Design the foot that backs a flexible circuit while 16 spring probes push against it from below. It moves down with the press head.

Datum: the point on the carrier plate's underside midway between its two countersunk holes, directly over the middle of the probes. It lies 7 mm behind the plate's front edge (toward -y), and the space before that edge is free.

- The plate has two countersunk holes for M3 x 12 screws at x = ±4. It is 7 mm thick.
- The foot carries a 4 mm rubber pad, whose lower face must lie 28.2 mm below the plate.
- The probes stand in two rows 1.27 mm apart in x. Each row has eight probes at 1.27 mm pitch in y.
- The pad needs full support to at least 2 mm outside the outer probes.
- Pad force: about 30 N, up to 50 N with height errors.

It must not turn out of line with the rows. Clean indoor line, 300,000 strokes a year. Quantity: 120 a year.

The pad's face is at 28.2 mm and the pad is 4 mm thick, so the foot is 24.2 mm long. The probes cover 1.27 x 8.9 mm. With 2 mm all round that asks for 5.3 x 12.9 mm, and the tip is 5.6 x 13 mm.

I turn it from 303 stainless, which cuts freely and needs no coating on a clean line. A 15 mm boss, 17 mm long, meets the plate. Below it the bar is turned to 13 mm and milled flat on two sides to 5.6 mm, so the tip's ends stay round.

Two M3 threads, 8 mm apart and 7 mm deep, stop the foot from turning; a single central screw would not. They leave 2 mm of wall in the boss. At 50 N the tip sees 0.7 MPa, so stiffness is no concern.

The model, in build123d:

```python
"""Presser. A boss with a flat tip, which carries the pad; two screws keep the tip along the rows of probes."""

from build123d import *

UP = (0, 0, 1)
BACK = (0, 1, 0)
LEFT = (-1, 0, 0)
RIGHT = (1, 0, 0)
SIDES = (-1, 1)
CUT = Mode.SUBTRACT
G18 = 9.728  # G1/8 pipe thread, ISO 228
PITCH = {3: 0.5, 4: 0.7, 5: 0.8, 6: 1, 8: 1.25, G18: 0.907}
CORE = {3: 2.5, 4: 3.3, 5: 4.2, 6: 5, G18: 8.8}
CONSOLE_TOP = 152
DECK_T = 8
DECK_TOP = CONSOLE_TOP + DECK_T
STROKE = 160  # from the raised pins to the closed nest
SLIDE_Z = 381
PRESSER_PLATE_T = 7
PRESSER_PLATE_Z = SLIDE_Z - PRESSER_PLATE_T
PRESSER_BOSS, PRESSER_TIP = (15, 17), (5.6, 13)  # the tip's length, along the rows of probes
PRESSER_SCREW_X, PRESSER_THREAD = 4, 7
PAD_T, PAD_SQUEEZE = 4, 0.6  # 50 Shore A: about 30 N against the probes' 12, and 15 to 50 N if the heights are off by 0.3
RISER_T = 6
NEST_T = 12
FLOAT_T = 12
FLOAT_TRAVEL = 3
FLOAT_Z = DECK_TOP + RISER_T + NEST_T
FLOAT_TOP = FLOAT_Z + FLOAT_T
PART_T, PART_POCKET = 0.4, 1
PRESSER_TIP_Z = FLOAT_TOP - PART_POCKET + PART_T - PAD_SQUEEZE - FLOAT_TRAVEL + STROKE


def at(point, way=UP, x=None):
    """A place whose z axis points that way."""
    return Location(Plane(point, x_dir=x or (BACK if way in (LEFT, RIGHT) else RIGHT), z_dir=way))


def mouths(way, points):
    """Places on a face that looks that way, for holes."""
    return Locations(*[at(p, way) for p in points])


def about(size, centre=0):
    return centre - size / 2, centre + size / 2


def block(xs, ys, zs, radius=0, along=Axis.Z, mode=Mode.ADD):
    """A box between limits, with its edges along one axis rounded."""
    with BuildPart(mode=Mode.PRIVATE) as box:
        with Locations((sum(xs) / 2, sum(ys) / 2, sum(zs) / 2)):
            Box(*(abs(b - a) for a, b in (xs, ys, zs)))
        if radius:
            fillet(box.edges().filter_by(along), radius)
    add(box.part, mode=mode)


def rod(d, z0, z1, mode=Mode.ADD):
    with Locations((0, 0, (z0 + z1) / 2)):
        Cylinder(d / 2, abs(z1 - z0), mode=mode)


def turned(*profile, mode=Mode.ADD):
    """A body of revolution about z, from (diameter, z) corners."""
    with BuildPart(mode=Mode.PRIVATE) as body:
        with BuildSketch(Plane.XZ):
            with BuildLine():
                Polyline([(d / 2, z) for d, z in profile], close=True)
            make_face()
        revolve(axis=Axis.Z)
    add(body.part, mode=mode)


def drilled(d, depth):
    rod(d, -depth, 0, CUT)


def threaded(m, depth):
    """A thread right through, or into a passage."""
    drilled(m, depth)


def tapped(m, depth, pitches=2):
    """A blind thread, drilled so many pitches deeper."""
    threaded(m, depth)
    drilled(CORE[m], depth + pitches * PITCH[m])


(d, boss), (width, length), tip = PRESSER_BOSS, PRESSER_TIP, PRESSER_TIP_Z + PAD_T - PRESSER_PLATE_Z
with BuildPart() as presser:
    turned((0, 0), (d - 0.6, 0), (d, -0.3), (d, 0.5 - boss), (d - 1, -boss), (length, -boss), (length, tip), (0, tip))
    for s in SIDES:
        block((s * width / 2, s * d), about(d), (tip, -boss), mode=CUT)
    with mouths(UP, [(s * PRESSER_SCREW_X, 0, 0) for s in SIDES]):
        tapped(3, PRESSER_THREAD)

result = presser.part
```
